Output gear of a robot's mop drive. It turns a spindle that slides up and down through it. Heights count up from the lower bearing's underside.

- Two ball bearings, 17 × 26 × 5, at 0 to 5 and 16.5 to 21.5 mm.
- Pinion: nylon, 12 teeth, module 0.8, shift +0.3, 25.6 mm away, at 10.2 to 15.8 mm; reduction 4.33. The larger gear in one piece with it, 32.5 mm across, turns beside the hub at 6 to 10.2 mm.
- Spindle, at its foot: 11.4 mm body with six keys 2.4 wide, 14.2 across their tips, tapering upward 0.6 degrees a side. The foot rises to -1.9 mm. It slides 19 mm; at least 9.7 mm stays engaged.
- Its top post passes out above, 5.4 mm across at its tip and 5.9 at 26.1 mm when fully lifted.
- An 8 mm coil spring round the post pushes up at 26.1 mm.
- Room: 43.8 mm across at the teeth; nothing above 28.6 mm, where the lift's crank pin passes, or below -3.9 mm.
- 0.3 N m at 190 rpm, 0.9 peak; damp below.
- 60,000 yearly.

Gear, bearing seats and sliding guide must share one axis, so they are a single acetal moulding. Acetal slides well, hardly swells in damp, and suits the nylon pinion.

The ratio gives 52 teeth. At the peak they carry 0.9 / 0.0208 = 43 N.

The hollow hub is 17.08 mm across at the bearings, a press fit of 0.08 mm. Shoulders 18 mm across set the bearings' places on either side of the teeth. The spline bore tapers like the spindle, so the core draws out downwards. The play is about 0.1 mm a side at full lift and 0.3 mm with the mop down. Six keys share the torque: over 9.7 mm the flanks see about 0.9 / 0.0063 / (6 × 1.1 × 9.7) = 2.2 MPa.

A 2 mm ceiling holds the spring, and its 6.15 mm hole steadies the post, so the spindle is guided at both ends. Three pin gates stand evenly round the hole in the hub's top, so the melt reaches all teeth nearly together.

CAD program (build123d, mm):

```python
"""Mop gear. Its hollow hub runs in two ball bearings. It drives the spindle by splines, and guides it at both ends: by the splines, and by the post in its ceiling.
Heights in this program count up from the floor under the robot, 27.9 below the lower bearing's underside."""

import functools
import math
from build123d import *

WALL = 2
THIN = 1.6
DRAFT, STEEP = 1, 0.6  # degrees; STEEP on tall walls
TIGHT = 0.08


def step(start, length, angle):
    return start[0] + length * math.cos(math.radians(angle)), start[1] + length * math.sin(math.radians(angle))


SHIFT = 0.3
BACKLASH = 0.14
SLOW_M = 0.8
MOP_TEETH = 52
PLATE_T = 2.4
NEAR = (3.1, 8.3)
MOP_FACE = 46.8
MOP_FLOOR = 32.9
MOP_BEARING = 17, 26, 5  # 6803
SPLINE_D, SPLINE_TIP_D, SPLINE_W, SPLINES, SPLINE_PLAY = 11.4, 14.2, 2.4, 6, 0.12  # greased
SPINDLE_POST = 5.4
HUB_FOOT = 25
HUB_CEILING = 54


def discs(diameter, *places):
    with BuildSketch() as sketch:
        with Locations(*(places or [(0, 0)])):
            Circle(diameter / 2)
    return sketch.sketch


def rect(x0, x1, y0, y1, radius=0, grow=0):
    with BuildSketch() as sketch:
        with Locations(((x0 + x1) / 2, (y0 + y1) / 2)):
            Rectangle(abs(x1 - x0) + 2 * grow, abs(y1 - y0) + 2 * grow)
        if radius:
            fillet(sketch.vertices(), radius)
    return sketch.sketch


def splines(play=0):
    keys = union([Rot(0, 0, 360 * k / SPLINES) * rect(0, SPLINE_TIP_D / 2, -SPLINE_W / 2, SPLINE_W / 2, grow=play) for k in range(SPLINES)])
    return discs(SPLINE_D + 2 * play) + keys


def union(outlines):
    first, *others = outlines
    return first + others if others else first


@functools.cache
def teeth(module, count, shift):
    """Involute teeth of 20 degrees, the first on +x."""
    angle = math.radians(20)
    pitch = module * count / 2
    base, tip, root = pitch * math.cos(angle), pitch + module * (1 + shift), pitch - module * (1.25 - shift)
    involute = lambda a: math.tan(a) - a
    half = lambda r: math.degrees((math.pi / 2 + 2 * shift * math.tan(angle) - BACKLASH) / count + involute(angle) - involute(math.acos(min(base / r, 1))))
    start = max(base, root) if base > root + 0.05 else root
    radii = [start, (start + tip) / 2, tip]
    edges = []
    for k in range(count):
        point = lambda r, way, tooth=k: step((0, 0), r, 360 * tooth / count + way * half(r))
        gap = [point(start, 1), point(root, 1), point(root, -1, k + 1), point(start, -1, k + 1)] if start > root else [point(root, 1), point(root, -1, k + 1)]
        edges += [Edge.make_three_point_arc(*[point(r, -1) for r in radii]), Edge.make_line(point(tip, -1), point(tip, 1))]
        edges += [Edge.make_three_point_arc(*[point(r, 1) for r in radii[::-1]]), *[Edge.make_line(a, b) for a, b in zip(gap, gap[1:])]]
    return Face(Wire(edges))


def drawn(outline, start, end, draft=DRAFT, on=Plane.XY):
    """The outline, true at start, extruded to end with its sides leaning in by the draft (out, if that is negative)."""
    solids = []
    for face in outline.faces():
        solid = Solid.extrude(face.moved(Pos(0, 0, start)), (0, 0, end - start))
        if draft:
            sides = [side for side in solid.faces() if abs(side.normal_at().Z) < 0.5]
            solid = solid.draft(sides, Plane((0, 0, start), z_dir=(0, 0, end - start)), draft)
        solids.append(on * solid)
    return Part(solids)


def pad(outline, start, end, draft=DRAFT, on=Plane.XY):
    add(drawn(outline, start, end, draft, on))


def pocket(outline, start, end, draft=DRAFT, on=Plane.XY):
    add(drawn(outline, start, end, draft, on), mode=Mode.SUBTRACT)


def holes(diameter, places, start, end, on=Plane.XY):
    pocket(discs(diameter, *places), start, end, 0, on)


def web(outer, inner, z0, z1, thickness=THIN):
    """Cores a gear from both sides, between its rim and its hub."""
    ring = discs(outer) - discs(inner)
    pocket(ring, z0, (z0 + z1 - thickness) / 2, 3)
    pocket(ring, z1, (z0 + z1 + thickness) / 2, 3)


MOP_SEAM = MOP_FACE - PLATE_T
MOP_GEAR_Z = MOP_FACE - NEAR[1], MOP_FACE - NEAR[0]
MOP_LOW_BEARING = MOP_FLOOR - MOP_BEARING[2]

bore, _, width = MOP_BEARING
with BuildPart() as gear:
    pad(teeth(SLOW_M, MOP_TEETH, -SHIFT), *MOP_GEAR_Z, 0)
    web(SLOW_M * MOP_TEETH - 6.4, bore + 1.4, *MOP_GEAR_Z, WALL)
    pad(discs(bore + 1), MOP_GEAR_Z[0], MOP_FLOOR, STEEP)
    pad(discs(bore + 1), MOP_GEAR_Z[1], MOP_SEAM, 0)
    pad(discs(bore + TIGHT), MOP_LOW_BEARING, MOP_SEAM + width, 0)
    pad(discs(bore - 0.1), MOP_LOW_BEARING, HUB_FOOT, 2)
    pad(discs(bore - 0.3), MOP_SEAM + width, HUB_CEILING + WALL)
    pocket(splines(SPLINE_PLAY), HUB_FOOT, HUB_CEILING, STEEP)
    holes(SPINDLE_POST + 0.75, [(0, 0)], HUB_CEILING, HUB_CEILING + WALL)

result = gear.part
```
